Each of the two loading places on a plate reader has a lid that users lift by its front edge. Datum: the sloping top of the cover it lies on, with y measured rearwards along the slope from the hood.

1. Hinge: pivot axis at y -6, 7.5 mm above the cover. A hinge bar lies 3 mm above the cover from y -25.5 to -1.5, with M3 threads at y -21.2, at the lid's middle and 55 mm to each side.
2. Hinge lugs leave 190.5 mm between them.
3. The cover falls 4° to the front and ends in a vertical face 171 mm ahead of the hood, reaching 69 mm down. Under each lid it is open from y -146 to -12, at least 62 mm to each side of the lid's middle. The seal hangs in this opening and leaves 3 mm of height for the heads of the hinge bar's screws, which go in from below.
4. An opaque seal of about 65 g, fitted underneath, keeps out the light.
5. Lifting takes under 5 N. The lid opens about 115° and rests against the hood.
6. It is wiped with mild detergent, and with 70% ethanol after spills.
7. 800 a year.

Since the seal underneath provides the darkness, the lid only has to carry it and be easy to lift. It is 3 mm aluminium sheet, 5005-H14, laser cut, deburred, bent cold once and then black anodised. Acrylic would weigh less than half as much, but ethanol crazes it, and the lid is wiped with 70% ethanol after spills. Anodised aluminium stands both that and mild detergent. The thickness fills the space under the hinge bar.

The width of 189.5 mm leaves 0.5 mm to each lug. The front turns down 86°, so it hangs vertically, 1 mm ahead of the cover's face, and gives the fingers an edge. The bend's inner radius is 3 mm, one thickness, which this sheet takes cold.

The rear edge ends 3 mm ahead of the pivot line. Any part of the underside behind that line would swing down into the cover as the lid opens.

With its seal the lid weighs about 0.38 kg, centred about 96 mm from the pivot. At the front edge, 168 mm out, that takes 0.38 x 9.81 x 96/168 = 2.1 N, under the 5 N allowed.

CAD program (FreeCAD, mm):

```python
"""Lid: aluminium 5005-H14, bent cold, then black anodised."""

import math
import FreeCAD as App
import Part
from FreeCAD import Vector

CLEAR = {3: 3.4, 4: 4.5, 5: 5.5}
FRONT = -171
KINK = 185
SLOPE = 4
LID_W = 189.5
LID_T = 3
LID_LOW = 133
sin, cos, tan = (lambda a, f=f: f(math.radians(a)) for f in (math.sin, math.cos, math.tan))
BAR_HOLES = [Vector(x, -21.2, 0) for x in (-55, 0, 55)]


def drill(shape, places, d, depth=10):
    return shape.cut([Part.makeCylinder(d / 2, depth, p) for p in places])


nose = (FRONT - 1) / cos(SLOPE) + LID_T * tan(45 - SLOPE / 2)
leg = KINK + nose * sin(SLOPE) - LID_T * cos(SLOPE) - LID_LOW
angle = 90 - SLOPE
inner, outer = LID_T, 2 * LID_T  # bend radii
hinge = Vector(-LID_W / 2, nose, -inner)
down = Vector(0, -cos(angle), -sin(angle)) * leg


def on_bend(radius, a):
    """The point of the bend at an angle from its top."""
    return hinge + Vector(0, -sin(a), cos(a)) * radius


# side profile: flat, bend and front leg
back_low = Vector(-LID_W / 2, -9, 0)
back_high = Vector(-LID_W / 2, -9, LID_T)
outer_end = on_bend(outer, angle)
inner_end = on_bend(inner, angle)
profile = Part.Wire([
    Part.LineSegment(back_low, back_high).toShape(),
    Part.LineSegment(back_high, on_bend(outer, 0)).toShape(),
    Part.Arc(on_bend(outer, 0), on_bend(outer, angle / 2), outer_end).toShape(),
    Part.LineSegment(outer_end, outer_end + down).toShape(),
    Part.LineSegment(outer_end + down, inner_end + down).toShape(),
    Part.LineSegment(inner_end + down, inner_end).toShape(),
    Part.Arc(inner_end, on_bend(inner, angle / 2), on_bend(inner, 0)).toShape(),
    Part.LineSegment(on_bend(inner, 0), back_low).toShape(),
])
lid = Part.Face(profile).extrude(Vector(LID_W, 0, 0))
lid = drill(lid, BAR_HOLES, CLEAR[3])

result = lid
Part.show(result)
```
